- Closes the service opening at the lower end of a collaborative robot's upper arm.
- Seat: a flat, round face 150 mm across on a painted casting, with four M4 threads at 66 mm radius, at 45°, 135°, 225° and 315°.
- Behind it lie cable plugs with looped wires. They need 30 mm of clear depth over the seat, within 25 mm of the centre.
- It may stand at most 50 mm off the seat.
- People work beside the arm and may be touched by it, so the outside has no edges or corners that could hurt.
- It comes off whenever the harness is unplugged. No load but knocks.
- 20 a year.

A shallow dome suits both demands: it is smooth to touch, and deepest where the plugs need room. Part of a ball, 42 mm high, leaves 39 mm inside at the centre and 35 mm at 25 mm radius.

At 20 a year I print it in PA12 powder and paint it. The wall is 3 mm at the crown and 3.2 mm at the rim, where its face on the seat is 3.75 mm wide, tough enough for knocks.

The rim has a radius of 74.5 mm, half a millimetre inside the casting's edge, so a small error in the casting does not leave the cap's edge standing out.

Four solid lands, 14 mm wide, carry the screws. Each has a 4.5 mm hole with 4 mm of plastic under the head, and a 9 mm well above it that a hex key reaches from outside. Between the lands the cap is hollow to the rim, which leaves the wires their space.

The wells' outer edges are rounded to 0.5 mm, and M4 button-head screws hold the cap. Unrounded, each well would end toward the rim in a sharp lip of 36°, 6 mm above the seat, and the 4 mm head of an M4 cap screw would stand 2 mm above that lip. The rounding brings the lip down to 5 mm, and the 2.2 mm button heads lie below the dome's surface.

The model, in FreeCAD:

```python
"""Large head cap."""

import FreeCAD as App
import Part
from FreeCAD import Vector
from math import asin, cos, degrees, radians, sin

CLEAR = {2.5: 2.9, 3: 3.4, 4: 4.5, 5: 5.5, 6: 6.6, 8: 9, 10: 11, 12: 13.5}
CAP_WALL = 3
CAP_SEAT = 4  # under M4 button heads, which stay below the dome's surface
WELL_EDGE = 0.5  # radius; toward the rim a well would else end in a sharp lip
HEAD_CAP_ANGLES = (45, 135, 225, 315)

Z = Vector(0, 0, 1)


def polar(r, angle):
    return r * cos(radians(angle)), r * sin(radians(angle))


def cap_screw_wells(points):
    wells = []
    for x, y in points:
        wells.append(Part.makeCylinder(CLEAR[4] / 2, CAP_SEAT + 1, Vector(x, y, -1)))
        wells.append(Part.makeCylinder(9 / 2, 100 - CAP_SEAT, Vector(x, y, CAP_SEAT)))
    return wells


def dome(r, height):
    """Part of a ball."""
    ball = (r * r + height * height) / (2 * height)
    start = degrees(asin((ball - height) / ball))
    return Part.makeSphere(ball, Vector(0, 0, height - ball), Z, start, 90, 360)


def screw_post(screw_r, angle, length, height):
    """Block around a cap screw, rounded toward the middle of the cap."""
    post = Part.makeBox(length, 14, height + 1, Vector(screw_r - 7, -7, -1))
    corners = [e for e in post.Edges if e.BoundBox.ZLength > 1 and e.BoundBox.XMax < screw_r]
    return post.makeFillet(6.5, corners).rotated(Vector(0, 0, 0), Z, angle)


cap_r = 75
r = cap_r - 0.5
height = 42
screw_r = cap_r - 9
points = [polar(screw_r, a) for a in HEAD_CAP_ANGLES]

room = dome(r - 1.25 * CAP_WALL, height - CAP_WALL)
room = room.cut([screw_post(screw_r, a, r + 20 - (screw_r - 7), height) for a in HEAD_CAP_ANGLES])

cap = dome(r, height).cut(room)
cap = cap.cut(cap_screw_wells(points))
outside = max(cap.Faces, key=lambda f: f.Area)
rim = outside.OuterWire
cap = cap.makeFillet(WELL_EDGE, [e for well in outside.Wires if not well.isSame(rim) for e in well.Edges])

result = cap
Part.show(result)
```
